Two six-pole magnet rings, one for a motor's tachogenerator and one for its commutation sensors, need a common hub on the shaft, which turns at up to 3,000 rpm; 3,000 hubs a year. Measured rearwards from the front face of the first ring (37.5 mm outside, 30 mm bore), that ring lies from 0 to 12 mm and the second (37.5 mm outside, 22 mm bore) from 15 to 19 mm, and each has a notch 2.1 mm wide and 2 mm deep in the face that looks at the other. The shaft steps down from 18 mm at a shoulder 3 mm in front of the first ring, where the hub stops; behind it the shaft is 13.98 mm across, with a flat 0.5 mm deep and 8 mm long centred at 23.5 mm; seen from the front, the notches must stand 52.5° anticlockwise from that flat.

Both rings have to keep their angle to the shaft, so the hub is built round one rim. The rim is 3 mm thick, and the rings bear on it from either side. A single 2 mm hole through it, at 16.5 mm radius, takes a pin that stands out both ways into the two notches. Drilled in one jig with the set screw's hole, it fixes the 52.5°.

Free-cutting steel turns quickly, and its 8 mm of wall under the first ring carries the magnets' flux from pole to pole. The seats are 29.94 and 21.94 mm across, which leaves 0.06 mm for glue. The rim, at 37 mm, stays below the rings' outside.

The bore is 14 mm, 0.02 mm over the shaft. Behind the second ring a collar runs on, with an M4 hole over the flat. Its 4 mm wall holds a 4 mm set screw.

CAD program (CadQuery, mm):

```python
"""Tacho hub: z = 0 on its front face, 3 mm in front of the first ring, with Z toward the front and the shaft's flat toward +Y."""

from math import cos, radians, sin
import cadquery as cq

LEAD = 0.5  # lead-in chamfer
GLUE_PLAY = 0.06  # of a glued round seat
PHASE_ANGLES = (90, 50, 130)  # of the first coil of U, V and W: four slots, 120 electrical degrees, apart
POLES = 6
FEEDBACK_ANGLE = 112.5
TACHO_HUB_L = 30
TACHO_COLLAR_D = 22
TACHO_SEAT_D = 30
TACHO_RIM_D = 37
TACHO_RING_Z = -3
TACHO_RING_L = 12
HALL_RING_Z = -18
SET_SCREW_Z = -26.5
HALL_ANGLE = -70
PIN_D = 2
RING_PIN_R = 16.5
TACHO_HUB_BORE = 14


def polar(r, angle):
    return r * cos(radians(angle)), r * sin(radians(angle))


CARRIER_TURN = FEEDBACK_ANGLE - 90
RING_PIN_ANGLE = (180 - HALL_ANGLE + CARRIER_TURN) - PHASE_ANGLES[0] - (30 + 90) / (POLES / 2)
RING_PIN = polar(RING_PIN_R, RING_PIN_ANGLE)
RIM_Z = TACHO_RING_Z - TACHO_RING_L

set_screw = cq.Workplane("XZ", origin=(0, 0, SET_SCREW_Z)).circle(4 / 2).extrude(-TACHO_COLLAR_D / 2)

hub = (
    cq.Workplane("XY", origin=(0, 0, HALL_RING_Z))
    .circle(TACHO_RIM_D / 2)
    .extrude(RIM_Z - HALL_RING_Z)
    .edges("%CIRCLE")
    .chamfer(LEAD)
    .faces(">Z")
    .workplane(origin=(0, 0, 0))
    .circle((TACHO_SEAT_D - GLUE_PLAY) / 2)
    .extrude(-RIM_Z)
    .faces("<Z")
    .workplane(origin=(0, 0, 0))
    .circle((TACHO_COLLAR_D - GLUE_PLAY) / 2)
    .extrude(HALL_RING_Z + TACHO_HUB_L)
    .faces(">Z")
    .workplane(origin=(0, 0, 0))
    .hole(TACHO_HUB_BORE)
    .faces(">Z or <Z")
    .edges()
    .chamfer(LEAD)
    .cut(set_screw)
    .faces(">Z")
    .workplane(origin=(0, 0, 0))
    .pushPoints([RING_PIN])
    .hole(PIN_D)
)

result = hub
```
